The encoder at the rear of a servo motor needs a cover that keeps out coolant to IP65 and carries the signal receptacle. It closes on a flat octagonal face about 130 mm across flats, over a 2 mm O-ring in a groove from 108 to 113.4 mm diameter, with four M4 screws on a 127 mm circle from 22.5°. Inside stand the bearing holder's round rim, 98 mm across and 4 mm high, with a notch 2.5 mm wide and deep at 315°, the 7 mm heads of its four M4 screws, which reach 8 mm above the face on an 89 mm circle at 0°, 90°, 180° and 255°, then the encoder, 75 mm across at its base, whose folded leads reach 31 mm above the face. The receptacle faces upward, with a 20 mm square flange, its own O-ring of 13 x 1.5 mm under that, four 2.2 mm tapping screws 15 mm apart and a 10.4 mm body. The encoder's base may reach 110 °C; 20,000 a year.

A closed shape with a sideways connector is a moulding with one slide. Glass-filled, flame-retardant PBT suits the heat and coolant.

A dome 88 mm across with 3 mm walls covers the encoder and gives 32 mm of height inside. A flat-faced bay grows out of it for the receptacle, with ribs behind the face for the tapping screws. Round the dome, a rim 7 mm high meets the motor. It is cored out between its outer wall, four screw bosses and a 4 mm wide land that covers the O-ring's groove by at least 0.6 mm on each side when the cap is centred, and still by 0.35 mm when it is pushed to one side by the 0.25 mm that the M4 screws leave it in their limiters' 4.5 mm bores.

Plastic creeps under a screw's head, so each boss has a 6 mm hole for a brass limiter, pressed in to take the clamping force. Three inner ribs guide the cap onto the round rim, with 0.2 mm of play. A fourth reaches further in and enters the notch, so the receptacle always faces up. It stops short of the notch's floor, so away from the notch only the screws limit the cap's shift.

CAD program (build123d, mm):

```python
"""Cap. The face it closes on is z = 0, and +Z points away from the motor.

On the motor +Y is up; angles run from +X toward +Y.
"""

import functools
import math
from build123d import *

BODY_CORNER_R = 5
DRAFT = 1.5
LEAD_IN = 0.5
TIE_PCD = 127
TIE_ANGLE = 67.5
HOLDER_D = 98
NOTCH_ANGLE = 315
CAP_FLATS, CAP_RIM_H, CAP_EDGE_R = 130, 7, 1.2
CAP_H, CAP_WALL, CAP_RIM_T = 35, 3, 2.5
CAP_RING_D, DOME_D, DOME_Z, DOME_R = 114.8, 88, 14.5, 5
CAP_LAND = 4                                                 # covers the O-ring's groove by 0.6 each way when centred
CAP_RIB_T, CAP_RIB_PLAY, CAP_KEY = 1.8, 0.2, 1.5             # three ribs guide it onto the holder's rim, and a fourth is a key
CAP_BOSS_D, CAP_HOLE = 9.5, 6
TURRET_W, TURRET_Y, SIGNAL_Z = 34, 48, 23
SIGNAL_HOLES = 15
SIGNAL_HOLE_D = 10.8
SIGNAL_RIB_W, SIGNAL_RIB_H, SIGNAL_PILOT_D, SIGNAL_PILOT = 4, 6.2, 1.75, 8.2


def lean(height, angle=DRAFT):
    return height * math.tan(math.radians(angle))


def polar(radius, angle):
    return radius * math.cos(math.radians(angle)), radius * math.sin(math.radians(angle))


def octagon(flats, z=0, corner=BODY_CORNER_R):
    with BuildSketch(Plane.XY.offset(z)) as outline:
        RegularPolygon(flats / 2, 8, major_radius=False, rotation=22.5)
        fillet(outline.vertices(), corner)
    return outline.sketch


def outline_of(points, plane=Plane.XY):
    """A face through corners (u, v) or (u, v, radius)."""
    with BuildSketch(plane) as face:
        with BuildLine():
            Polyline([p[:2] for p in points], close=True)
        make_face()
        for p in points:
            if len(p) > 2:
                fillet(face.vertices().sort_by_distance((p[0], p[1], 0))[0], p[2])
    return face.sketch


def section(points):
    """Half a section, (r, z) or (r, z, radius), to revolve about Z."""
    return outline_of(points, Plane.XZ)


def circles(diameter, z, radius=0, count=1, angle=0):
    with BuildSketch(Plane.XY.offset(z)) as pattern:
        with Locations([polar(radius, angle + 360 * k / count) for k in range(count)]):
            Circle(diameter / 2)
    return pattern.sketch


REAR_TIE_ANGLE = 180 - TIE_ANGLE


def turret_block(inset, z0, z1):
    """The flat-faced bay that carries the signal receptacle; its sides have draft inside and out, its front only inside."""
    with BuildPart() as bay:
        for z in (z0, z1):
            with BuildSketch(Plane.XY.offset(z)) as plan:
                front = TURRET_Y - inset - (lean(z - z0, 0.7) if inset else 0)
                with Locations((0, front)):
                    Rectangle(TURRET_W - 2 * inset - 2 * lean(z - z0), front - 20, align=(Align.CENTER, Align.MAX))
                fillet(plan.vertices().group_by(Axis.Y)[-1], 4 - inset)
        loft(ruled=True)
    return bay.part


SIGNAL_FACE = Plane((0, TURRET_Y, SIGNAL_Z), x_dir=(1, 0, 0), z_dir=(0, 1, 0))
DOME_TOP_R = DOME_D / 2 - lean(CAP_H - DOME_Z, 3)


@functools.cache
def cap_body():
    with BuildPart() as body:
        loft([octagon(CAP_FLATS), octagon(CAP_FLATS - 2 * lean(CAP_RIM_H), CAP_RIM_H)], ruled=True)
        fillet(body.faces().sort_by(Axis.Z)[-1].edges(), CAP_EDGE_R)
        # Dome over the encoder
        revolve(section([(0, CAP_RIM_H), (CAP_RING_D / 2, CAP_RIM_H), (DOME_D / 2, DOME_Z, DOME_R), (DOME_TOP_R, CAP_H, DOME_R), (0, CAP_H)]), Axis.Z)
        add(turret_block(0, CAP_RIM_H, CAP_H))
    return body.part


def signal_holes():
    """The signal receptacle's hole and its screws' pilot holes."""
    with BuildPart() as holes:
        with BuildSketch(SIGNAL_FACE):
            Circle(SIGNAL_HOLE_D / 2 + 0.05)
        extrude(amount=-CAP_WALL - 1, taper=1)
        with BuildSketch(SIGNAL_FACE):
            with GridLocations(SIGNAL_HOLES, SIGNAL_HOLES, 2, 2):
                Circle(SIGNAL_PILOT_D / 2)
        extrude(amount=-SIGNAL_PILOT, taper=0.5)
    return holes.part


def cap_hollow():
    """The room under the dome, round the ribs that stand against the holder's rim."""
    land_r, deck = CAP_RING_D / 2 - CAP_LAND, CAP_RIM_H - CAP_WALL
    with BuildPart() as hollow:
        revolve(section([(0, 0), (land_r, 0), (land_r - 0.2, deck + 1.8, 2), (DOME_D / 2 - CAP_WALL, DOME_Z - 1.7, DOME_R + CAP_WALL),
                         (DOME_TOP_R - CAP_WALL + 0.2, CAP_H - CAP_WALL, DOME_R - CAP_WALL), (0, CAP_H - CAP_WALL)]), Axis.Z)
        with BuildSketch(Plane.XY.offset(LEAD_IN)):
            for radius, count in ((HOLDER_D / 2 + CAP_RIB_PLAY, 4), (HOLDER_D / 2 - CAP_KEY, 1)):
                with PolarLocations(radius, count, NOTCH_ANGLE):
                    Rectangle(2 * CAP_LAND, CAP_RIB_T, align=(Align.MIN, Align.CENTER))
        extrude(amount=DOME_Z, taper=-0.6, mode=Mode.SUBTRACT)
    return hollow.part


def cap_channels():
    depth = CAP_RIM_H - CAP_WALL
    with BuildPart() as channels:
        extrude(octagon(CAP_FLATS - 2 * CAP_RIM_T, 0, BODY_CORNER_R - CAP_RIM_T), depth, taper=DRAFT)
        Cone(CAP_RING_D / 2, CAP_RING_D / 2 + lean(depth), depth, align=(Align.CENTER, Align.CENTER, Align.MIN), mode=Mode.SUBTRACT)
        with BuildSketch(Plane.XY.offset(depth)):
            with PolarLocations(TIE_PCD / 2, 4, REAR_TIE_ANGLE):
                Circle(CAP_BOSS_D / 2)
                Rectangle(2 * CAP_BOSS_D, 2)
        extrude(amount=-depth, taper=DRAFT, mode=Mode.SUBTRACT)
    return channels.part


with BuildPart() as cap:
    add(cap_body())
    add(cap_hollow(), mode=Mode.SUBTRACT)
    add(turret_block(CAP_WALL, CAP_RIM_H - CAP_WALL, CAP_H - CAP_WALL), mode=Mode.SUBTRACT)
    # The rim is cored out between its wall, the sealing ring and the screw bosses
    add(cap_channels(), mode=Mode.SUBTRACT)
    extrude(circles(CAP_HOLE, 0, TIE_PCD / 2, 4, REAR_TIE_ANGLE), CAP_RIM_H, mode=Mode.SUBTRACT)
    # Ribs for the signal receptacle's screws
    with BuildSketch(Plane.XY.offset(CAP_H - CAP_WALL)):
        with Locations((0, TURRET_Y - CAP_WALL - SIGNAL_RIB_H / 2 + 0.5)), GridLocations(SIGNAL_HOLES, 1, 2, 1):
            Rectangle(SIGNAL_RIB_W + 0.2, SIGNAL_RIB_H + 1.4)
    extrude(amount=DOME_Z - 1.5 - CAP_H + CAP_WALL, taper=0.6)
    add(signal_holes(), mode=Mode.SUBTRACT)

result = cap.part
```
